Hold a cooling pipe in its groove where it leaves a vacuum pump's base, so that a tug on the water hose can't lever it out. The pipe is 10 mm across, runs straight here and stands 7 mm below the base's flat underside. Along the pipe, measured from the pump's axis, the saddle's middle belongs at 98 mm, and the hose can pull down with 200 N at 146 mm. The face is free on the side towards the pump's other water lead, the bench is 32 mm below, and the place is in room air; each pump has two, so 1,000 a year.

The hose pulls well outside the saddle, so the grip must take much more than 200 N. Over a 15 mm wide saddle, the pipe pivots against the groove above the inner edge and loads the outer one with 200 N × 55.5/15 = 740 N.

A strap clamp milled from 6061-T6 takes this with one M4 screw.

- Bearing points: it touches only a 3 mm heel pad and the pipe's crown. The underside between them is relieved by 0.5 mm; without that, the block could seat round the screw and leave the pipe loose.
- Toe: 5 mm thick. Averaged over the width, bending at the step is 740 N × 5.5 mm ÷ 62.5 mm³ = 65 MPa, against about 240 MPa yield.
- Screw: 11 mm from the pipe's centre and 5.5 mm from the heel's, so it carries 740 N × 16.5/5.5 = 2.2 kN, or 250 MPa over 8.78 mm².
- Side: the block clears the pipe by 0.5 mm, so it presses only on the crown.

The model, in CadQuery:

```python
"""Pipe saddle, drawn upside down: z = 0 is the base's underside, and z points down from it.

The origin is on the screw's axis, 98 mm along the pipe from the pump's axis; x points at the pipe.
"""

import cadquery as cq

CLEAR = {3: 3.4, 4: 4.5, 5: 5.5, 6: 6.6, 10: 12}
PIPE_D = 10
PIPE_SUNK = 3
SADDLE_W = 15
SADDLE_H = 12
SADDLE_HEEL = 7
SADDLE_STEP = 5.5
SADDLE_REACH = 11
SADDLE_PAD, SADDLE_RELIEF = 3, 0.5

rise, toe, pad = PIPE_D - PIPE_SUNK, SADDLE_REACH + PIPE_D / 2, SADDLE_PAD - SADDLE_HEEL
# a strap clamp on its heel pad and the pipe; takes the pull of the hoses
saddle = (
    cq.Workplane("XZ")
    .polyline([
        (-SADDLE_HEEL, 0), (pad, 0), (pad, SADDLE_RELIEF), (SADDLE_STEP, SADDLE_RELIEF),
        (SADDLE_STEP, rise), (toe, rise), (toe, SADDLE_H), (-SADDLE_HEEL, SADDLE_H),
    ])
    .close()
    .extrude(SADDLE_W / 2, both=True)
    .faces(">Z")
    .workplane(origin=(0, 0, 0))
    .hole(CLEAR[4])
)

result = saddle
```
